- Holds the foot of a tubular guard to a round frame post, 60 mm across, without welding or drilling the post. This is the loose inner half; two a year.
- The outer half belongs to the guard: 40 mm high, with two plain 9 mm holes 78 mm apart, astride the post. Its M8 x 60 screws bear 38 mm from the post's axis.
- Datum: the clamp's mid-height. A frame tube's top lies 47 mm below. A diagonal strut meets the post 82 mm above and falls aft at 45°.
- A fouled line may tug the guard outward with 1 kN.
- Fitted from outside by one person; sea water.

The screws come from the guard's side, so this half is tapped M8 and nobody has to hold a nut behind the post. They reach 22 mm past the post's axis, which gives 21 mm of thread: ample in 6061-T6 for 500 N each and the preload.

It is milled from a block 96 x 37 x 40 mm, with a half-round seat of the post's own 60 mm. The face stops 1 mm short of the axis. With the same on the other half, a 2 mm gap remains, so the screws squeeze the post before the halves can touch.

Behind the post 8 mm of metal is left. The threads sit 39 mm from the middle, with 5 mm of wall on each side. At 40 mm high it matches its partner and stays clear of both tube and strut.

The model, in CadQuery:

```python
"""Post clamp."""

import cadquery as cq

SIDES = (1, -1)  # of the post, with one screw each
POST_D = 60
CLAMP_W, CLAMP_H, CLAMP_T, CLAMP_BOLT = 96, 40, 38, 39

hole = 8

post = cq.Workplane("XY").circle(POST_D / 2).extrude(CLAMP_H / 2, both=True)
screws = (
    cq.Workplane("XZ", origin=(0, CLAMP_T, 0))
    .pushPoints([(s * CLAMP_BOLT, 0) for s in SIDES])
    .circle(hole / 2)
    .extrude(CLAMP_T)
)

clamp = (
    cq.Workplane("XY")
    .moveTo(0, (1 + CLAMP_T) / 2)
    .rect(CLAMP_W, CLAMP_T - 1)
    .extrude(CLAMP_H / 2, both=True)
    .edges("|Z and >Y")
    .fillet(2)
    .cut(post)
    .cut(screws)
)

result = clamp
```
